This block carries a strip gripper to and fro, 140 mm at 0.85 m/s. Heights are from the machine's ledge, which it must clear; widths are from the centreline.

- Guide rods: 24 mm, at ±87 and height 32, in bushes 28 × 36 long, with 32 × 4 wipers at both ends.
- Piston rod: on the centreline at height 32. Its 20 mm spigot enters 47 mm from a shoulder, and a clamping screw's 15.5 mm pilot enters opposite. Control air leaves the spigot 22 to 30 mm from the shoulder.
- Two gripper pistons: 52 mm heads, 12 mm stems, at ±41. They lift a jaw 154 wide and 9 thick, whose top rests at 64. Springs 20 mm across pull the stems down.
- A flat bridge lies across at 67, held by four M10 screws.

Air reaches 6.9 bar and lifts the bridge with 2.8 kN. The machine is 220 wide. Make 300 a year; keep it light.

Sliding seals, press fits and four tapped holes all meet in one block, so I mill it from C45 and hone the two piston bores. It is 63 mm long, half a millimetre more than spigot and pilot together, so the screw clamps the block and not the spigot.

A recess 156 mm wide holds the jaw, with 1 mm clear a side. Its floor at height 55 puts the jaw's top at 64. The cheeks beside it rise to 67 and carry the bridge; each screw there takes about 700 N.

Under each piston a pocket of 48 × 54 mm opens downward. It gives access to the spring, and the pair of pockets saves about 1 kg. The lower corners are cut off by 25 mm.

Control air needs no drilled channel. A shallow 30 mm undercut at the foot of each piston bore breaks into the spigot's bore. Each bush seat has a shoulder to press against.

The part in CadQuery (millimetres):

```python
"""Slide block."""

import math
import cadquery as cq


class Thread:
    def __init__(self, d, pitch, core):
        self.d, self.pitch, self.core = d, pitch, core


class Seal:
    """A bought profile seal: the diameters that it lies between, its width and its groove's."""

    def __init__(self, inner, outer, width, groove):
        self.inner, self.outer, self.width, self.groove = inner, outer, width, groove


class Hole:
    def __init__(self, name, way, spots, d, depth, thread=None, length=0, mouth=0, flat=False):
        self.name, self.way, self.spots = name, way, spots
        self.d, self.depth = d, depth
        self.thread, self.length = thread, length
        self.mouth, self.flat = mouth, flat


PX = (1, 0, 0)
NX = (-1, 0, 0)
NZ = (0, 0, -1)
SIDES = (-1, 1)
EDGE, LEAD_IN = 0.5, 1  # chamfers
DRILL_POINT = 140
M10 = Thread(10, 1.5, 8.5)
CLAMP_GAP = 3
BODY_H = 64
AXIS_Z = BODY_H / 2
ROD_D = 24
ROD_Y = 87
SLIDE_L = 63
SLIDE_W = 212
SLIDE_BOTTOM = 1
SLIDE_CORNER = 25
SLIDE_TOP = BODY_H + CLAMP_GAP
RECESS_W, RECESS_Z = 156, 55
BRIDGE_SCREW_X = 18.5
BRIDGE_SCREW_Y = 87
BUSH_D, BUSH_L, BUSH_LIP_D, BUSH_WIPER = 28, 36, 25, Seal(ROD_D, 32, 4, 4)  # short, so that they do not bind when a load bends the rods
SLIDE_POCKET, SLIDE_POCKET_R = (48, 54), 10  # under each jaw piston
SPIGOT_D = 20
JAW_PISTON_D = 52
JAW_PISTON_Y = 41
JAW_BORE_Z = 37
JAW_STEM_D = 12
JAW_POCKET_Z = 27
WINDOW_D, WINDOW_H, JAW_WINDOW_Y = 30, 4, 20  # undercuts that open a bore into the passage beside it
BRIDGE_SCREWS = [(a * BRIDGE_SCREW_X, b * BRIDGE_SCREW_Y) for a in SIDES for b in SIDES]
SLIDE_HOLES = [
    Hole("bridge screws", NZ, [(x, y, SLIDE_TOP) for x, y in BRIDGE_SCREWS], M10.core, 17, M10, 14, 11),
    Hole("lips of the bush seats", NX, [(SLIDE_L / 2, s * ROD_Y, AXIS_Z) for s in SIDES], BUSH_LIP_D, SLIDE_L + 1),
]
SLIDE_SEATS = [
    Hole("jaw piston bores", NZ, [(0, s * JAW_PISTON_Y, RECESS_Z) for s in SIDES], JAW_PISTON_D, RECESS_Z - JAW_BORE_Z, mouth=JAW_PISTON_D + 2 * LEAD_IN, flat=True),
    Hole("stem guides", NZ, [(0, s * JAW_PISTON_Y, JAW_BORE_Z) for s in SIDES], JAW_STEM_D, JAW_BORE_Z - JAW_POCKET_Z + 1, mouth=JAW_STEM_D + 2 * EDGE),
    *(Hole("wiper seats", way, [(-way[0] * SLIDE_L / 2, s * ROD_Y, AXIS_Z) for s in SIDES], BUSH_WIPER.outer, BUSH_WIPER.groove, mouth=BUSH_WIPER.outer + 2 * EDGE, flat=True) for way in (PX, NX)),
    Hole("bush seats", NX, [(SLIDE_L / 2 - BUSH_WIPER.groove, s * ROD_Y, AXIS_Z) for s in SIDES], BUSH_D, (SLIDE_L + BUSH_L) / 2 - BUSH_WIPER.groove, mouth=BUSH_D + 2 * EDGE, flat=True),
    Hole("spigot bore", NX, [(SLIDE_L / 2, 0, AXIS_Z)], SPIGOT_D, SLIDE_L + 1, mouth=SPIGOT_D + 2 * EDGE),
]


def revolved(points, at, way):
    """A half section of (radius, height) points, turned about the line that runs from a point along way."""
    across = cq.Vector(0, 1, 0)
    plane = cq.Plane(origin=at, xDir=cq.Vector(*way).cross(across), normal=across)
    return cq.Workplane(plane).polyline(points).close().revolve(360, (0, 0), (0, 1))


def point_length(d):
    return d / 2 / math.tan(math.radians(DRILL_POINT / 2))


def countersink(at, way, mouth):
    return revolved([(0, 0), (mouth / 2, 0), (0, mouth / 2)], at, way)


def drill(body, *holes):
    """Cuts each hole with its thread, drill point and countersink."""
    for hole in holes:
        r = hole.d / 2
        first = hole.thread.d / 2 if hole.thread else r
        mouth = [(hole.mouth / 2, 0), (first, hole.mouth / 2 - first)] if hole.mouth else [(first, -1)]
        thread = [(first, hole.length), (r, hole.length)] if hole.thread else []
        tip = hole.depth + (0 if hole.flat else point_length(hole.d))
        section = [(0, mouth[0][1]), *mouth, *thread, (r, hole.depth), (0, tip)]
        for spot in hole.spots:
            body = body.cut(revolved(section, spot, hole.way))
    return body


def block(length, width, z0, z1):
    return cq.Workplane("XY", origin=(0, 0, z0)).box(length, width, z1 - z0, centered=(True, True, False))


slide = (
    block(SLIDE_L, SLIDE_W, SLIDE_BOTTOM, SLIDE_TOP)
    .edges("|X and <Z")
    .chamfer(SLIDE_CORNER)
    .edges("#X and (not >Z)")
    .chamfer(EDGE)
    .faces(">Z")
    .edges()
    .chamfer(EDGE)
)

slide = slide.cut(block(SLIDE_L, RECESS_W, RECESS_Z, SLIDE_TOP))
mouths = cq.selectors.BoxSelector(
    (-SLIDE_L, -RECESS_W / 2 - 1, RECESS_Z - 1),
    (SLIDE_L, RECESS_W / 2 + 1, BODY_H),
)
slide = slide.edges("#X").edges(mouths).chamfer(EDGE)

pockets = (
    cq.Workplane("XY")
    .pushPoints([(0, s * JAW_PISTON_Y) for s in SIDES])
    .rect(*SLIDE_POCKET)
    .extrude(JAW_POCKET_Z)
    .edges("|Z")
    .fillet(SLIDE_POCKET_R)
)
rims = cq.selectors.BoxSelector(
    (-SLIDE_POCKET[0] / 2 - 1, -RECESS_W / 2, SLIDE_BOTTOM - 1),
    (SLIDE_POCKET[0] / 2 + 1, RECESS_W / 2, SLIDE_BOTTOM + 1),
)
slide = slide.cut(pockets).faces("<Z").edges(rims).chamfer(EDGE)

slide = drill(slide, *SLIDE_SEATS, *SLIDE_HOLES)
slide = slide.cut(countersink((-SLIDE_L / 2, 0, AXIS_Z), PX, SPIGOT_D + 2 * EDGE))

# Control air gets from the spigot under the pistons through an undercut in each bore
windows = (
    cq.Workplane("XY", origin=(0, 0, JAW_BORE_Z))
    .pushPoints([(0, s * JAW_WINDOW_Y) for s in SIDES])
    .circle(WINDOW_D / 2)
    .extrude(WINDOW_H)
)
result = slide.cut(windows)
```
